This cover closes the gear train of a micro winch servo, holds the output and mounts the servo. Heights are from its joint face, which also rests on the bracket; X is from the case centre; mm.

- Middle case: 22.8 x 12.2 with a 0.8 wall before draft, and lips 0.35 thick and 0.6 high on the wall's inner half, 16 long at the sides and 6 at the ends.
- Bracket: 2 mm screws 27.6 apart.
- Output gear, X 5.3: wheel 9.84 across from 4.8 to 8.8, shoulder to 9.0, then a 5.0 journal up to 11.0. The line pulls 29 N sideways at 12.35.
- Gear pin, X -0.7: 1.0 across, ends at 10.3, pushes 25.7 N sideways. A 3.73 pinion on it ends at 8.85.
- Lower wheels: up to 10.06 across, on both axes.
- Case screws: 1.2 thread-forming, at X ±10.1, Y ±4.8, tips at 4.4.

Dust and damp air. We build 100,000 a year.

The output journal and the pin's top must stay 6.0 mm apart under load, so both are held in one PA6 moulding. Its two-plate mould parts at the rim.

Two towers rise only where the gears need height. The large one is 11.8 mm across with 0.7 mm walls and clears the output wheel by about 0.25 mm. Inside its roof a boss lengthens the output bore to 1.8 mm. The bore is 5.12 mm, which leaves the 5.0 journal 0.12 of play.

The small tower holds the pin in a 1.0 mm seat, nominally without play. About 1.2 mm of it bears, so 25.7 N makes 21 MPa.

The screws form their thread in 0.95 mm pilots, 5.2 mm deep, so the tips never bottom. Tabs 2.2 mm thick span 32.3 mm and have 2.1 mm holes, slit to the tip. Rebates take the middle case's lips with 0.05 mm of play a side.

The model, in FreeCAD:

```python
"""Gear cover. Z counts from the servo's base, so the joint face lies at Z = 16.3 (UPPER_SEAM); the output points to +Z."""

import math

import FreeCAD as App
import Part
from FreeCAD import Vector

CASE_L, CASE_W = 22.8, 12.2
CORNER_R, EDGE_R = 1.0, 0.3
UPPER_SEAM = 16.3
COVER_TOP = 22.8
TOWER_TOP = 27.2
BIG_TOWER_D, SMALL_TOWER_D = 11.8, 6.0
OUTPUT_X = 5.3
TAB_SPAN, TAB_T, TAB_R, TAB_SLIT = 32.3, 2.2, 0.6, 1.0
TAB_HOLE_D, TAB_HOLE_PITCH = 2.1, 27.6  # mounting pattern of the 9 g micro servo bay
WALL, TOWER_WALL, DRAFT, INNER_R = 0.8, 0.7, 0.5, 0.25
FIT = 0.05  # play a side at locating faces, whose thin walls give if it runs out
PIN_CHAMFER = 0.15
BORE_CHAMFER = 0.1
ROOM_L, ROOM_W, ROOM_R = CASE_L - 2 * WALL, CASE_W - 2 * WALL, 0.4
DECK_TOP = 15.2
CEILING = COVER_TOP - WALL
LIP_T, LIP_H, SIDE_LIP_L, END_LIP_L = 0.35, 0.6, 16.0, 6.0  # at each seam, lips on the inner half of the wall enter rebates
SCREW_X, SCREW_Y = 10.1, 4.8
PILOT_D = 0.95
PILOT_DEPTH = 5.2
SCREW_BOSS_D = 2.4


class Stage:
    def __init__(self, module, pinion, wheel, face):
        self.module = module
        self.pinion = pinion
        self.wheel = wheel
        self.face = face

    @property
    def centres(self):
        return self.module * (self.pinion + self.wheel) / 2


STAGE_1 = Stage(0.2, 9, 48, 0.8)
STAGE_2 = Stage(0.25, 9, 39, 1.2)
STAGE_3 = Stage(0.3, 9, 31, 2.2)
STAGE_4 = Stage(0.4, 7, 23, 4.0)
PIN_X = OUTPUT_X - STAGE_4.centres
DECK_GAP, FIRST_GAP, SECOND_GAP, THIRD_GAP = 0.35, 0.45, 0.55, 0.35  # over the deck and over each wheel
END_PLAY, OUTPUT_PLAY = 0.05, 0.1  # at each thrust face; above and below the output gear, which bottoms on its shaft's tip first
FIRST_Z = DECK_TOP + DECK_GAP  # underside of each wheel
SECOND_Z = FIRST_Z + STAGE_1.face + FIRST_GAP
THIRD_Z = SECOND_Z + STAGE_2.face + SECOND_GAP
OUTPUT_Z = THIRD_Z + STAGE_3.face + THIRD_GAP
THIRD_TOP = OUTPUT_Z + STAGE_4.face + END_PLAY
THRUST_H = 0.2
TOWER_BOSS_Z = OUTPUT_Z + STAGE_4.face + THRUST_H + OUTPUT_PLAY
TOWER_BORE = 5.12
PIN_D = 1.0
PIN_BOSS_D = 2.6
TOP_SEAT_Z, TOP_SEAT_DEPTH, TOP_BOSS_CHAMFER = THIRD_TOP + END_PLAY, 1.5, 0.4  # holds the pin without play: 21 MPa at stall, 7 at the rated load


def screw_corners(z):
    return [Vector(x, y, z) for x in (-SCREW_X, SCREW_X) for y in (-SCREW_Y, SCREW_Y)]


def round_edges(part, z, diameter):
    """The circular edges of that diameter, give or take the draft, at height z."""
    return [e for e in part.Edges if isinstance(e.Curve, Part.Circle)
            and abs(e.Curve.Center.z - z) < 1e-3 and abs(2 * e.Curve.Radius - diameter) < 0.1]


def edges_at(part, z):
    return [e for e in part.Edges if all(abs(v.Z - z) < 1e-3 for v in e.Vertexes)]


def drafted_cone(diameter, height, base, direction=Vector(0, 0, 1)):
    """A round post that narrows by the draft from its base."""
    inset = height * math.tan(math.radians(DRAFT))
    return Part.makeCone(diameter / 2, diameter / 2 - inset, height, base, direction)


def drafted_block(length, width, radius, z, height):
    """A block with round corners that stands on z and narrows upwards by the draft."""
    inset = height * math.tan(math.radians(DRAFT))
    l, w, top = length / 2, width / 2, z + height
    x, y = l - radius, w - radius  # axes of the corners
    along = Part.Face(Part.makePolygon([
        Vector(-l, -y, z), Vector(l, -y, z), Vector(l - inset, -y, top), Vector(inset - l, -y, top), Vector(-l, -y, z),
    ])).extrude(Vector(0, 2 * y, 0))
    across = Part.Face(Part.makePolygon([
        Vector(-x, -w, z), Vector(-x, w, z), Vector(-x, w - inset, top), Vector(-x, inset - w, top), Vector(-x, -w, z),
    ])).extrude(Vector(2 * x, 0, 0))
    quarter = Part.makeCone(radius, radius - inset, height, Vector(0, 0, 0), Vector(0, 0, 1), 90)
    corners = [
        quarter.rotated(Vector(0, 0, 0), Vector(0, 0, 1), angle).translated(Vector(cx, cy, z))
        for angle, cx, cy in ((0, x, y), (90, -x, y), (180, -x, -y), (270, x, -y))
    ]
    return along.multiFuse([across] + corners).removeSplitter()


def seam_lips(z, ends, play):
    """The rebates, with play, for a lip on each side wall and on the end walls named (-1 the motor's, 1 the output's)."""
    height = LIP_H + 2 * play
    thickness = LIP_T + 2 * play
    side_l, end_l = SIDE_LIP_L + 2 * play, END_LIP_L + 2 * play
    lips = []
    for side in (-1, 1):
        y = side * (ROOM_W + LIP_T) / 2
        lips.append(Part.makeBox(side_l, thickness, height, Vector(-side_l / 2, y - thickness / 2, z)))
    for end in ends:
        x = end * (ROOM_L + LIP_T) / 2
        lips.append(Part.makeBox(thickness, end_l, height, Vector(x - thickness / 2, -end_l / 2, z)))
    return lips


def tower(diameter, height, edge_r):
    post = drafted_cone(diameter, height, Vector(0, 0, 0))
    return post.makeFillet(edge_r, edges_at(post, height))


towers = [(OUTPUT_X, BIG_TOWER_D), (PIN_X, SMALL_TOWER_D)]
cover = drafted_block(CASE_L, CASE_W, CORNER_R, UPPER_SEAM, COVER_TOP - UPPER_SEAM)
cover = cover.makeFillet(EDGE_R, edges_at(cover, COVER_TOP))
for x, d in towers:
    post = tower(d, TOWER_TOP - CEILING, EDGE_R).translated(Vector(x, 0, CEILING))
    cover = cover.fuse(post).removeSplitter()

# Mounting tabs, their holes slit to the tip
cover = cover.fuse(drafted_block(TAB_SPAN, CASE_W, TAB_R, UPPER_SEAM, TAB_T)).removeSplitter()
slit_l = TAB_SPAN - TAB_HOLE_PITCH
for end in (-1, 1):
    x = end * TAB_HOLE_PITCH / 2
    hole = Part.makeCylinder(TAB_HOLE_D / 2, TAB_T, Vector(x, 0, UPPER_SEAM))
    slit = Part.makeBox(slit_l, TAB_SLIT, TAB_T, Vector(min(x, x + end * slit_l), -TAB_SLIT / 2, UPPER_SEAM))
    cover = cover.cut(hole.fuse(slit))

# Gear room and the rooms in the towers
room = drafted_block(ROOM_L, ROOM_W, ROOM_R, UPPER_SEAM, CEILING - UPPER_SEAM)
cover = cover.cut(room.makeFillet(INNER_R, edges_at(room, CEILING)))
for x, d in towers:
    room = tower(d - 2 * TOWER_WALL, TOWER_TOP - COVER_TOP + INNER_R, INNER_R)
    cover = cover.cut(room.translated(Vector(x, 0, CEILING - INNER_R)))
cover = cover.removeSplitter()

# Output bearing and the gear pin's upper seat
for x, d, z in ((OUTPUT_X, TOWER_BORE + 2 * WALL, TOWER_BOSS_Z), (PIN_X, PIN_BOSS_D, TOP_SEAT_Z)):
    boss = drafted_cone(d, TOWER_TOP - WALL - z, Vector(x, 0, TOWER_TOP - WALL), Vector(0, 0, -1))
    cover = cover.fuse(boss).removeSplitter()
    cover = cover.makeFillet(INNER_R, round_edges(cover, TOWER_TOP - WALL, d))
cover = cover.makeChamfer(TOP_BOSS_CHAMFER, round_edges(cover, TOP_SEAT_Z, PIN_BOSS_D))
cover = cover.cut(Part.makeCylinder(TOWER_BORE / 2, TOWER_TOP - TOWER_BOSS_Z, Vector(OUTPUT_X, 0, TOWER_BOSS_Z)))
cover = cover.cut(Part.makeCylinder(PIN_D / 2, TOP_SEAT_DEPTH, Vector(PIN_X, 0, TOP_SEAT_Z)))
cover = cover.makeChamfer(BORE_CHAMFER, round_edges(cover, TOP_SEAT_Z, PIN_D))

# Screw bosses
bosses = [drafted_cone(SCREW_BOSS_D, CEILING - UPPER_SEAM, p, Vector(0, 0, -1)) for p in screw_corners(CEILING)]
cover = cover.multiFuse(bosses).removeSplitter()
for p in screw_corners(UPPER_SEAM):
    cover = cover.cut(Part.makeCylinder(PILOT_D / 2, PILOT_DEPTH, p))
cover = cover.makeChamfer(PIN_CHAMFER, round_edges(cover, UPPER_SEAM, PILOT_D) + round_edges(cover, TOWER_BOSS_Z, TOWER_BORE))
for lip in seam_lips(UPPER_SEAM, (-1, 1), FIT):
    cover = cover.cut(lip)

result = cover.removeSplitter()
Part.show(result)
```
